- Encloses the top and both ends of a wafer prealigner; lifts straight off yearly, chuck removed.
- Datum: centre of the base's underside, z up, mm. The base is 280 long, its top at z 6; inner parts reach x ±138.
- Side plates: outer faces y ±76.2, tops z 139, M3 threads there at x 0, ±102.5, y ±73.8. Beyond x ±115 they step in by 1.25, with M3 threads at x ±121.7, z 18 and 126.5.
- Ø33 spindle flange at (-63.8, 0); the chuck above it starts at z 141.
- Sensor head, 12.7 wide, on y 0: neck sweeps x 5 to 129, lower jaw reaches x -39.5.
- Three Ø5 stems with Ø7.8 cups, 38.1 from the spindle at 90°, 210°, 330°, move ±7.5 in x.
- Ø7 screw heads at (±136.8, ±73) stay accessible from above.
- Cooling air enters at the ends; the fan's outlets total 465 mm².
- Handling loads only. 150 yearly.

With 150 a year there is no case for a drawing die, so the cover is one 1 mm sheet of 304, laser cut, folded on a brake and welded at the corners. Brushed and passivated, it needs no paint near the wafer.

Its top lies between the side plates at z 139 and the chuck at z 141, with 1 mm left under the chuck. The 12 mm corner facets leave about 0.5 mm beside the host's screw heads.

- An Ø36 hole clears the spindle flange by 1.5 mm.
- A slot 14.3 mm wide runs from that hole to x 130. It clears the head by 0.8 mm each side and the neck by 1 mm at the end, and the cover can be lifted over the head.
- Three slots of 22.4 x 9.5 mm leave 1.2 mm beyond the stems' stroke and let the cups through.

Each end has 17 vents of 3.2 x 76.4 mm, about 4,100 mm², so the fan's outlets limit the flow. The flange holes are Ø3.8, because three folds add up their scatter there.

CAD program (build123d, mm):

```python
"""Cover. One sheet, its top at z = 0: both ends fold down, and their wings fold twice by 45 degrees and are welded to the top."""

import math
from build123d import *

UP = (0, 0, 1)
BACK = (0, 1, 0)
ON_FLOOR = (Align.CENTER, Align.CENTER, Align.MIN)
BOTH = (-1, 1)
CLEARANCE = {2: 2.4, 2.5: 2.9, 3: 3.4, 4: 4.5}  # ISO 273 medium
LENGTH, WIDTH, HEIGHT = 280, 152.4, 140
FACET = 12  # the upright corners are cut back to clear the mounting screws
PANEL_X = 115  # half the bare length of a side plate
SCREW_XS = (-102.5, 0, 102.5)
SHEET, BEND_R = 1, 1
SKIRT_Z = 6.5
TOP_SCREW_Y = 73.8
TOP_SLOT = (4, CLEARANCE[3])  # under the screws' heads
FLANGE_SCREW_X, FLANGE_SCREW_ZS = 121.7, (18, 126.5)
FLANGE_SEAM = 0.4
FLANGE_HOLE_D = 3.8  # takes the scatter of three folds
VENTS, VENT_PITCH = 17, 6.4
VENT_W, VENT_L, VENT_Z = 3.2, 76.4, 51.2
PIN_SLOT_L, PIN_SLOT_W = 22.4, 9.5
HEAD_SLOT_W, HEAD_SLOT_END = 14.3, 130
HUB_HOLE_D = 36  # under the chuck
CHUCK_X = -63.8
PIN_R = 38.1
PINS = [(PIN_R * math.cos(math.radians(a)), PIN_R * math.sin(math.radians(a))) for a in (90, 210, 330)]


def at(point, way=UP, x=None):
    """A place whose z axis points that way."""
    return Plane(origin=point, x_dir=x, z_dir=way).location


def block(xs, ys, zs, mode=Mode.ADD):
    with Locations((sum(xs) / 2, sum(ys) / 2, sum(zs) / 2)):
        Box(abs(xs[1] - xs[0]), abs(ys[1] - ys[0]), abs(zs[1] - zs[0]), mode=mode)


def boss(points, way, d, length, mode=Mode.ADD):
    with Locations(*[at(point, way) for point in points]):
        Cylinder(d / 2, length, align=ON_FLOOR, mode=mode)


def drill(points, way, d, depth):
    boss(points, way, d, depth, Mode.SUBTRACT)


def cover_openings():
    with BuildSketch() as sketch:
        with Locations((CHUCK_X, 0)):
            Circle(HUB_HOLE_D / 2)
            Rectangle(HEAD_SLOT_END - CHUCK_X, HEAD_SLOT_W, align=(Align.MIN, Align.CENTER))
            with Locations(*PINS):
                SlotOverall(PIN_SLOT_L, PIN_SLOT_W)
        with Locations(*[(x, TOP_SCREW_Y * s) for x in SCREW_XS for s in BOTH]):
            SlotOverall(*TOP_SLOT)
    return sketch.sketch


outer_r = BEND_R + SHEET
slant = math.tan(math.radians(22.5))
end_w = WIDTH - 2 * (FACET + outer_r * slant)
with BuildPart() as part:
    with BuildSketch() as top:
        Rectangle(LENGTH, WIDTH)
        chamfer(top.vertices(), FACET)
        fillet(top.vertices(), outer_r)
    extrude(amount=SKIRT_Z - HEIGHT)
    with BuildSketch(Plane.XY.offset(-SHEET)) as room:
        Rectangle(LENGTH - 2 * SHEET, WIDTH - 2 * SHEET)
        chamfer(room.vertices(), FACET - SHEET * (1 - slant))
        fillet(room.vertices(), BEND_R)
        Rectangle(2 * (PANEL_X + FLANGE_SEAM), 2 * WIDTH)
    extrude(amount=-HEIGHT, mode=Mode.SUBTRACT)
    for s in BOTH:
        edge = LENGTH / 2 * s
        block((edge - outer_r * s, edge), (-WIDTH, WIDTH), (-SHEET, 0), Mode.SUBTRACT)  # bend reliefs
        block((edge - outer_r * s, edge), (-end_w / 2, end_w / 2), (-outer_r, 0), Mode.SUBTRACT)
        with BuildSketch(Plane.XZ), Locations((edge - outer_r * s, -outer_r)):
            Circle(outer_r)
            Circle(BEND_R, mode=Mode.SUBTRACT)
            Rectangle(outer_r, outer_r, align=(Align.MIN if s > 0 else Align.MAX, Align.MIN), mode=Mode.INTERSECT)
        extrude(amount=end_w / 2, both=True)
    extrude(cover_openings(), -SHEET, mode=Mode.SUBTRACT)
    with BuildSketch(Plane.YZ), Locations((0, VENT_Z - HEIGHT)), GridLocations(VENT_PITCH, 0, VENTS, 1):
        SlotOverall(VENT_L, VENT_W, rotation=90)
    extrude(amount=LENGTH, both=True, mode=Mode.SUBTRACT)
    drill([(FLANGE_SCREW_X * s, -WIDTH, z - HEIGHT) for s in BOTH for z in FLANGE_SCREW_ZS], BACK, FLANGE_HOLE_D, 2 * WIDTH)

result = part.part
```
